Four of these guide a robot's bumper and keep it from falling off. They stand in two rows, one 55 mm above the other. Each slides in a lined bush of 10 mm bore and 5.5 length, with an 18 mm flange 1 thick on the inner side of the robot's front wall. From that flange's inner face, the bumper's back lies 22.8 mm ahead at rest. It moves in by 10, and tilts by up to 8.7 degrees when it is hit along one edge. It is held on by an M6 button-head screw that reaches 10.5 mm into the pin. A spring of 13 mm inside diameter sits around the pin and pushes the bumper out with 6 N at rest. The inner end can be reached only with a spanner. Dusty air; 400 a year.

The tilt decides the diameter. In a 10 mm bore 5.5 long, a 9 mm pin alone can lean 9 degrees before it jams, just more than the bumper asks. But the bumper keeps all four parallel, and as it tilts the two rows fall out of step with their bushes: at 8.7 degrees by 55 x (1 - cos 8.7°) = 0.63 mm, when 9 mm pins have only 0.05 of play left. They would jam at about 6.3 degrees, 2.4 short of the need. So the shank is 8.3 mm, which leaves 0.75 of play at 8.7 degrees; the pins jam only at 9.1. It also passes freely through the spring.

The shank is 22.8 long, so the bumper rests at its place when the head lies on the bush's flange. The head is the outer stop: a hexagon of 13 across flats and 5 high, well inside the 18 mm flange. Its flats take a spanner while the screw is tightened from the front.

The M6 thread is 12 deep and leaves a wall of 1.15. Stainless 303 turns easily and needs no plating, which would wear off where the pin slides. The pin is turned, tapped and parted from bar, then the hexagon is milled. The head's end is chamfered by 0.5. The outer end gets only 0.2, to keep its seat round the bumper's 6.6 mm screw hole.

The part in CadQuery (millimetres):

```python
"""Bumper pin."""

import math
import cadquery as cq

SKIN = 1.52
PLATE_T = 4.76
PITCH = {3: 0.5, 4: 0.7, 5: 0.8, 6: 1, 8: 1.25, 10: 1.5, 12: 1.75}
SKIRT = (366, 279, 195, 424)  # a quarter of the robot's eight-sided outline: x and y of the side's corner, then of the end's
HALF_L = SKIRT[3]
BUMPER_OUT = 17
END_Y = HALF_L - SKIN - PLATE_T

# The shank is 1.7 under its bush, so that both rows of pins can tilt with the bumper, by 8.7 degrees.
BUMPER_PIN_D, BUMPER_PIN_L, BUMPER_PIN_THREAD, BUMPER_PIN_HEAD = 8.3, HALF_L - END_Y + 1 + BUMPER_OUT - SKIN, (6, 12), (13, 5)  # head: flats, height


def tapped_hole(d, depth, z):
    """A blind thread that runs down from z, with its drilled hole beyond."""
    top = cq.Workplane("XY", origin=(0, 0, z))
    thread = top.circle(d / 2).extrude(-depth)
    drilled = top.circle(round(d - PITCH[d] + 0.01, 1) / 2).extrude(-depth - 3 * PITCH[d])
    return thread.union(drilled)


flats, head_height = BUMPER_PIN_HEAD
head = (
    cq.Workplane("XY")
    .circle(7.7)
    .extrude(-head_height)
    .faces("<Z")
    .chamfer(0.5)
)
hexagon = (
    cq.Workplane("XY", origin=(0, 0, -head_height))
    .polygon(6, flats / math.cos(math.radians(30)))
    .extrude(head_height)
)
shank = (
    cq.Workplane("XY")
    .circle(BUMPER_PIN_D / 2)
    .extrude(BUMPER_PIN_L)
    .faces(">Z")
    .chamfer(0.2)
)

pin = (
    head.intersect(hexagon)  # a spanner holds it while its screw is tightened
    .union(shank)
    .cut(tapped_hole(*BUMPER_PIN_THREAD, BUMPER_PIN_L))
)

result = pin
```
